Six bins are fed through a conical dish, and a spout on a turning shaft picks the outlet. You design one half of that dish; 240 halves a year.

Datum: axis and floor level.
- Foot: stands on a floor plate at 120 mm radius.
- Rim: welded into a flange ring of 1,010 mm bore, whose lower face is 268 mm above the floor.
- Outlets: six in the whole dish, every 60°. Their pipes, 250 mm outside and 244 mm inside, are welded on from below. Each axis slopes 55° and meets the dish square, at 335 mm radius and 150.5 mm height.
- A plastic ring of 306 mm slides over the upper face from outlet to outlet, pressed on with up to 254 N. It follows unevenness of a few millimetres, but no steps.
- Grain and meal run over it; -20 to 40 °C.

Foot and rim give a cone rising at 35°, which unrolls flat, and a pipe square to it needs a plain opening. So the half is laser-cut from 3 mm S235 and rolled.

It spans 180° with three outlets, at -60°, 0° and 60°. The seams then fall midway between outlets, and there are only two to grind flush for the sliding ring. Sectors with one outlet each would give six.

The openings are 244 mm, the bore of the pipes, so no ledge holds grain. About 95 mm of sheet remains between neighbours.

Three holes of this size make a blank kink in the rolls: across the middle of each, only about 225 of 470 mm of sheet is left to bend. A slit from each opening to the rim, welded shut after rolling, does not help: it leaves only 140 mm to bend, so the kink gets worse, and it puts three more welds across the ring's track. So the laser only marks the three 244 mm openings; they are cut out along the marks after rolling, and their edges ground smooth. The model shows the finished half, with the openings cut out.

The part in FreeCAD (millimetres):

```python
"""Dish segment. z = 0 is the ground, 872 mm below the brief's floor level."""

from math import cos, hypot, pi, radians, sin, sqrt, tan
import FreeCAD as App
import Part
from FreeCAD import Vector

WALL = 3
GAP = 0.15  # root gap of welds
PIPE_D = 250
BORE = PIPE_D - 2 * WALL
FLOOR_Z = 872
DISH_R = 120
DISH_SLOPE = 35
OUTLETS = 6
OUTLET_R = 335
DISH_SEGMENTS = 2
OUTLET_Z = FLOOR_Z + (OUTLET_R - DISH_R) * tan(radians(DISH_SLOPE))
RIM_D = 1110
RIM_W = 50

ORIGIN = Vector(0, 0, 0)
Z_AXIS = Vector(0, 0, 1)


def dish_z(r):
    return FLOOR_Z + (r - DISH_R) * tan(radians(DISH_SLOPE))


DISH = [(r, dish_z(r)) for r in (DISH_R + GAP, RIM_D / 2 - RIM_W - GAP)]


def dish_normal(x, y):
    """Unit normal of the dish above (x, y), looking up to the z axis."""
    a = radians(DISH_SLOPE)
    r = hypot(x, y)
    return Vector(-sin(a) * x / r, -sin(a) * y / r, cos(a))


def cone_sheet(rims, start, span):
    """Sheet on the cone between two rims, its edges square to the face."""
    p0, p1 = [Vector(r, 0, z) for r, z in rims]
    up = dish_normal(1, 0) * WALL
    profile = Part.Face(Part.makePolygon([p0, p1, p1 + up, p0 + up, p0]))
    return profile.rotated(ORIGIN, Z_AXIS, start).revolve(ORIGIN, Z_AXIS, span)


def outlet_cutter(height=100, count=72):
    """Opening marked by the bore on the dish, its wall square to the dish all round."""
    a = radians(DISH_SLOPE)
    centre = Vector(OUTLET_R, 0, OUTLET_Z)
    axis = dish_normal(1, 0)
    along = Vector(cos(a), 0, sin(a))
    bottom, top = [], []
    for i in range(count):
        t = 2 * pi * i / count
        u = BORE / 2 * cos(t)
        v = BORE / 2 * sin(t)
        # Height along the bore axis at which the bore meets the dish
        m = OUTLET_R + u * cos(a)
        h = sin(a) * (sqrt(m**2 + cos(2 * a) * v**2) - m) / cos(2 * a)
        p = centre + along * u + Vector(0, v, 0) + axis * h
        n = dish_normal(p.x, p.y)
        # Run the normal out to the flat ends of the cutter
        bottom.append(p + n * ((-height / 2 - h) / n.dot(axis)))
        top.append(p + n * ((height / 2 - h) / n.dot(axis)))

    params = [i / count for i in range(count + 1)]
    wires = []
    for points in (bottom, top):
        curve = Part.BSplineCurve()
        curve.interpolate(Points=points, PeriodicFlag=True, Parameters=params)
        wires.append(Part.Wire([curve.toShape()]))
    return Part.makeLoft(wires, True, True)


span = 360 / DISH_SEGMENTS
# The laser only marks the openings on the flat blank; they are cut out after rolling
outlet = outlet_cutter()

result = cone_sheet(DISH, -span / 2, span)
for k in (-1, 0, 1):
    result = result.cut(outlet.rotated(ORIGIN, Z_AXIS, k * 360 / OUTLETS))

Part.show(result)
```
